The lift gearbox hangs on its output shaft and needs an arm to stop it turning. Your part is that arm's upright member, clamped between motor and gearbox. Datum: the motor's axis, y upward.

Behind it, the motor has a 110 mm pilot, 4 mm high, and four M8 screws on a 145 mm circle, at 45 degrees to the vertical. In front, the gearbox has the same pilot and the matching threads. Two spacer tubes from the gearbox's lower case bear at x = ±50, y = −230, each with an M12 screw.

A foot 190 mm wide and 12 mm thick joins the rear face, its underside at y = −268. Two gussets at x = ±83 rise to y = −76. At peak lift force the foot is pushed up or down with 2.4 kN, 80 mm behind the rear face. 60 a year.

The part centres the motor on the gearbox and carries the reaction down to the foot. I laser-cut it from 12 mm S235 plate, 190 × 375 mm, and drill it.

The 12 mm leave room for both 4 mm pilots in one bore of 110.04 mm, with 4 mm between them. Four 9 mm holes let the motor's screws pass into the gearbox. Two 13.5 mm holes at y = −230 meet the spacers, so the worm's case bears on the plate low down, close to the foot.

The foot's push bends the plate with 2,400 N × 86 mm = 206 N m. Level with the two lower holes, 163 mm of the plate's width remain, which gives 53 MPa even without the gussets.

Foot and gussets are welded on. Their welds end below the motor's flange, and the motor's seat is milled flat. A laser can't hold 110.04 mm, so it leaves the bore 3 mm small, and I bore it to size after welding, in the same setting as the seat. The upper corners are rounded to 8 mm.

The part in FreeCAD (millimetres):

```python
"""Motor plate. The origin lies on the motor's axis."""

import math
import FreeCAD as App
import Part
from FreeCAD import Vector

COLUMN_TOP = 3075
HEAD_T = 20
HEAD_Z = COLUMN_TOP + HEAD_T
PILLOW_H = 47.6
RISER_H = 55
LIFT_Z = HEAD_Z + RISER_H + PILLOW_H
WORM_CENTRES = 90
MOUNT_W = 190
MOUNT_H = 375
MOUNT_T = 12
LIFT_MOTOR_Z = LIFT_Z + 2 * WORM_CENTRES
TORQUE_RING = (50, 15)
CASE_HOLES = [(-50, -50), (50, -50)]
LIFT_SERVO = {"pilot": 110, "pcd": 145, "screw": 8}
CLEAR = {4: 4.5, 5: 5.5, 6: 6.6, 8: 9, 10: 11, 12: 13.5, 14: 15.5, 16: 17.5}
FIT = 0.04


def polar(r, degrees):
    return r * math.cos(math.radians(degrees)), r * math.sin(math.radians(degrees))


def circle_of(pcd, count, start=0):
    return [polar(pcd / 2, start + k * 360 / count) for k in range(count)]


def holes(part, places, d, top, depth):
    """Cuts holes into the part, from the height top downward."""
    return part.cut([Part.makeCylinder(d / 2, depth, Vector(x, y, top - depth)) for x, y in places])


PLATE_CASE_HOLES = [(x, z + LIFT_Z - LIFT_MOTOR_Z) for x, z in CASE_HOLES]

bottom = HEAD_Z + TORQUE_RING[1] - LIFT_MOTOR_Z
plate = Part.makeBox(MOUNT_W, MOUNT_H, MOUNT_T, Vector(-MOUNT_W / 2, bottom, 0))
top_corners = [e for e in plate.Edges
               if e.BoundBox.ZLength > MOUNT_T / 2 and e.CenterOfMass.y > bottom + MOUNT_H / 2]
plate = plate.makeFillet(8, top_corners)
plate = holes(plate, [(0, 0)], LIFT_SERVO["pilot"] + FIT, MOUNT_T, MOUNT_T)
plate = holes(plate, circle_of(LIFT_SERVO["pcd"], 4, 45), CLEAR[LIFT_SERVO["screw"]], MOUNT_T, MOUNT_T)
plate = holes(plate, PLATE_CASE_HOLES, CLEAR[12], MOUNT_T, MOUNT_T)

result = plate
Part.show(result)
```
